15,000 a year of a housing that keeps a small electric motor dry in a pool 3 m deep. Pupils pot the motor in it with melted wax, at up to 80 °C.

Lengths are from the motor's front face.

- Motor: 27.7 mm across and 32.6 long, with 0.2 mm of tape all over. A 10 mm boss round the shaft stands 2 mm forward of the face. The terminals reach 36.1 mm back.
- Shaft: 2.3 mm, on the centre line, 20 mm forward. At least 11 mm must stand outside.
- Wax: at least 5 mm ahead of the front face, 1 mm round it and 1 mm over the terminals.
- Cap at the rear: its plug is 31.4 mm across and enters 3.7 mm. A flexible ridge on it, 32.3 mm across, has its crest 2.0 to 2.3 mm in from the rim. It must hold by hand and come off again.
- A 40 mm propeller turns ahead of the housing, which should stay under 37 mm across.
- The housing is taped alongside a 21.3 mm pipe.

A plain cup does this: floor forward, mouth to the rear. I mould it in HDPE, which melts near 130 °C and so stands the hot wax, and which stretches enough for a snap groove.

The wall is 1.2 mm. Outside, the cup grows from 33 mm at the floor to 34 at the mouth, by 0.6 degrees of draft, and leaves at least 1.3 mm of wax round the taped motor. Its 49 mm length holds 6 mm of wax ahead of the taped face, the motor, covered terminals and 4 mm for the cap's plug. The shaft then stands out by 20 - 0.2 - 6 - 1.2 = 12.6 mm.

The groove for the cap's ridge is ramped on both sides. The mouth stretches by 0.4 mm in radius, 2.5 percent, to strip off the core, so the core need not collapse. The wall behind the groove is still 0.8 mm.

The gate is at the floor's centre, where drilling the 2.35 mm shaft hole removes it.

CAD program (FreeCAD, mm):

```python
"""Canister. z runs forward along the shaft, from the outside of the floor; the motor's front face is at z = -7.4."""

from math import radians, tan
import FreeCAD as App
import Part
from FreeCAD import Vector

DRAFT = tan(radians(0.6))
CAN_D, CAN_L, CAN_WALL, CAN_EDGE = 33, 49, 1.2, 2
BEAD, BEAD_Z, BEAD_BACK, BEAD_LAND, BEAD_RAMP, GROOVE_PLAY = 0.45, 1.6 - CAN_L, 0.4, 0.3, 1.3, 0.05
SKIRT_PLAY = 0.1
SHAFT_HOLE_D = 2.35


def can_radius(z):
    return CAN_D / 2 - z * DRAFT


def turned(*outline):
    """A solid of revolution about z, from (radius, z) corners."""
    points = [Vector(r, 0, z) for r, z in outline]
    face = Part.Face(Part.makePolygon(points + points[:1]))
    return face.revolve(Vector(0, 0, 0), Vector(0, 0, 1), 360)


def can_slice(low, high, grow=0):
    """The canister's cone between two heights, wider by grow a side."""
    return turned((0, low), (can_radius(low) + grow, low), (can_radius(high) + grow, high), (0, high))


def canister_body():
    body = can_slice(-CAN_L, 0)
    return body.makeFillet(CAN_EDGE, [e for e in body.Edges if e.CenterOfMass.z > -0.01])


def snap_bead(height):
    r, crest = can_radius(BEAD_Z) - CAN_WALL - SKIRT_PLAY, BEAD_Z + BEAD_BACK * height / BEAD
    end = crest + BEAD_LAND + BEAD_RAMP
    return turned((0, BEAD_Z), (r, BEAD_Z), (r + height, crest), (r + height, crest + BEAD_LAND), (can_radius(end) - CAN_WALL - SKIRT_PLAY, end), (0, end))


def canister_room():
    room = can_slice(-CAN_L, -CAN_WALL, -CAN_WALL)
    room = room.makeFillet(CAN_EDGE - CAN_WALL, [e for e in room.Edges if e.CenterOfMass.z > -CAN_WALL - 0.01])
    return room.fuse(snap_bead(BEAD + GROOVE_PLAY)).removeSplitter()


canister = canister_body().cut(canister_room())
canister = canister.cut(Part.makeCylinder(SHAFT_HOLE_D / 2, 2 * CAN_L, Vector(0, 0, -CAN_L)))

result = canister
Part.show(result)
```
